Two equal prongs form the fork that holds a surgical arm's pitch axis. One design serves both sides. Datum: the pitch axis on the inner face, x toward the fork's root.

- Root: a block from x = 326 to 356 mm, with M8 threads at (336, ±26) and 6 mm dowels at (344, ±35).
- Drive side: a 36.94 mm spigot, 4 mm high; eight M4 screws on a 46 mm circle; a 4 mm dowel at (23, 0).
- Other side: a 37 × 7 mm bearing. An 8 mm stop pin at 36 mm radius stands 5 mm into the prong and swings 126°, centred away from the root.
- A 5 mm harness runs from the bearing's bore to the root, under a removable cover, and enters the block by a 14 mm hole at (338, 0).
- A moving link's edge comes to 52 mm from the centreline.
- Load: 130 N m in the prong's plane, 600 N along it.
- 160 a year.

Making one piece do both jobs doubles the batch, so every prong carries the drive's screw holes as well as the bearing seat and stop groove. The 37 mm seat also centres the drive's spigot.

It is milled from 6061-T6 bar, 16 mm thick and 90 mm wide, which leaves 7 mm to the passing link. The outer side is pocketed to a channel with 7 mm rims and a 6 mm floor, and the harness lies inside. In-plane stress is 130,000 / 13,470 = 10 MPa, so there is strength to spare.

Round the axis the floor stays 10 mm thick. It holds the 7 mm bearing against a 3 mm lip and allows a 6 mm deep stop groove. Two 12 mm posts take the cover's screws.

The model, in build123d:

```python
"""Prong. Its bore takes the drive's spigot on one side of the fork, and the bearing on the other, where the harness runs."""

import math
from build123d import *

STOP_PIN = 8
STOP_GROOVE = 8.5
STOP_DEPTH = 6
OUTPUT_PCD = 46
FLANGE_X = 860
LONG_L = 490
PITCH_LOW = 25
PITCH_HIGH = 145
OVERTRAVEL = 3
PITCH_STOP_R = 36
PRONG_T = 16
PRONG_R = 45
PRONG_FLOOR = 6
YOKE_DISC = 14
PRONG_L = FLANGE_X - YOKE_DISC - LONG_L
PRONG_BOLTS = [(PRONG_L - 20, y) for y in (-26, 26)]
PRONG_DOWEL, PRONG_DOWELS, PRONG_HUB = 6, [(PRONG_L - 12, y) for y in (-35, 35)], 10
FORK_BEARING, FORK_SEAT, PULLEY_DOWEL = (25, 37, 7), 36.98, (4, [(23, 0)])  # 6805
PRONG_SCREWS = [(60, 0), (280, 0)]
XY = Plane.XY
CUT = Mode.SUBTRACT
CENTRE = [(0, 0)]


def outline(points):
    """A face from corners (x, y) or (x, y, radius)."""
    runs = []
    for k, p in enumerate(points):
        here = Vector(*p[:2])
        back, on = ((Vector(*points[(k + s) % len(points)][:2]) - here).normalized() for s in (-1, 1))
        radius, half = p[2] if len(p) > 2 else 0, math.radians(back.get_angle(on)) / 2
        leg, middle = radius / math.tan(half), (back + on).normalized() * (radius / math.sin(half) - radius)
        runs.append((here + back * leg, here + middle, here + on * leg))
    edges = []
    for run, following in zip(runs, runs[1:] + runs[:1]):
        if (run[0] - run[2]).length > 1e-6:
            edges.append(Edge.make_three_point_arc(*run))
        if (run[2] - following[0]).length > 1e-6:
            edges.append(Edge.make_line(run[2], following[0]))
    return Face(Wire(edges))


def rect(x0, x1, y0, y1, radius=0):
    return outline([(x0, y0, radius), (x1, y0, radius), (x1, y1, radius), (x0, y1, radius)])


def circle(d, x=0, y=0):
    return Face(Wire.make_circle(d / 2, Plane((x, y, 0))))


def polar(pcd, count, start=45):
    return [(pcd / 2 * math.cos(a), pcd / 2 * math.sin(a)) for a in (math.radians(start + 360 * k / count) for k in range(count))]


def slab(shape, low, high, on=XY, mode=Mode.ADD):
    """Extrudes an outline, or several, between two heights over a plane."""
    extrude([on.offset(low).location * s for s in (shape if isinstance(shape, list) else [shape])], amount=high - low, dir=on.z_dir, mode=mode)


def discs(d, low, high, at=CENTRE, on=XY, mode=Mode.ADD):
    slab([circle(d, *p[:2]) for p in at], low, high, on, mode)


def holes(d, low, high, at=CENTRE, on=XY):
    """Plain holes; one at a thread's major diameter is tapped."""
    discs(d, low, high, at, on, CUT)


def top_edges(part, axis=Axis.Z, end=-1):
    return part.faces().filter_by(GeomType.PLANE).sort_by(axis)[end].outer_wire().edges()


DOWEL_FIT = 0.02  # a dowel's reamed hole is so much tight in one piece, and so much free in the other
BUSH = 14
OUTPUT_SCREWS = polar(OUTPUT_PCD, 8, 22.5)


def stop_groove(radius, middle, swing):
    """The arc in which a stop pin swings to each side of its middle, and over the range's ends."""
    half = swing + OVERTRAVEL - math.degrees((STOP_GROOVE - STOP_PIN) / 2 / radius)
    return Face(Wire(Edge.make_circle(radius, XY, middle - half, middle + half)).offset_2d(STOP_GROOVE / 2))


PITCH_GROOVE = stop_groove(PITCH_STOP_R, 180, (PITCH_HIGH - PITCH_LOW) / 2)


def prong_outline(less):
    r = PRONG_R - less
    return outline([(-r, -r, r), (PRONG_L - less, -r, 16 - less), (PRONG_L - less, r, 16 - less), (-r, r, r)])


PRONG_LEAD = (PRONG_BOLTS[0][0] + 2, 0)


def along(half):
    """The corners of a shape that is symmetric about the x axis, from those of its lower half."""
    return half + [(p[0], -p[1], *p[2:]) for p in half[::-1] if p[1]]


root, inner = PRONG_L - 38, PRONG_R - 7
with BuildPart() as prong:
    slab(prong_outline(0), 0, PRONG_T)
    fillet(top_edges(prong), 4)
    slab(outline(along([(-inner, -inner, inner), (root, -inner, 9)])), PRONG_HUB, PRONG_T, mode=CUT)
    slab(rect(34, root, -inner, inner, 9), PRONG_FLOOR, PRONG_T, mode=CUT)
    slab(rect(root - 20, PRONG_LEAD[0] + 10, -10, 10, 9), PRONG_FLOOR, PRONG_T, mode=CUT)
    discs(12, PRONG_FLOOR, PRONG_T, PRONG_SCREWS)
    holes(3, 0, PRONG_T, PRONG_SCREWS)
    holes(FORK_SEAT, 0, FORK_BEARING[2])
    holes(33, 0, PRONG_HUB)
    slab(PITCH_GROOVE, 0, STOP_DEPTH, mode=CUT)
    holes(4.5, 0, PRONG_HUB, OUTPUT_SCREWS)
    holes(PULLEY_DOWEL[0] + DOWEL_FIT, 0, PRONG_HUB, PULLEY_DOWEL[1])
    holes(9, 0, PRONG_FLOOR, PRONG_BOLTS)
    holes(14, PRONG_FLOOR, PRONG_T, PRONG_BOLTS)
    holes(PRONG_DOWEL + DOWEL_FIT, 0, PRONG_T, PRONG_DOWELS)
    holes(BUSH, 0, PRONG_FLOOR, [PRONG_LEAD])

result = prong.part
```
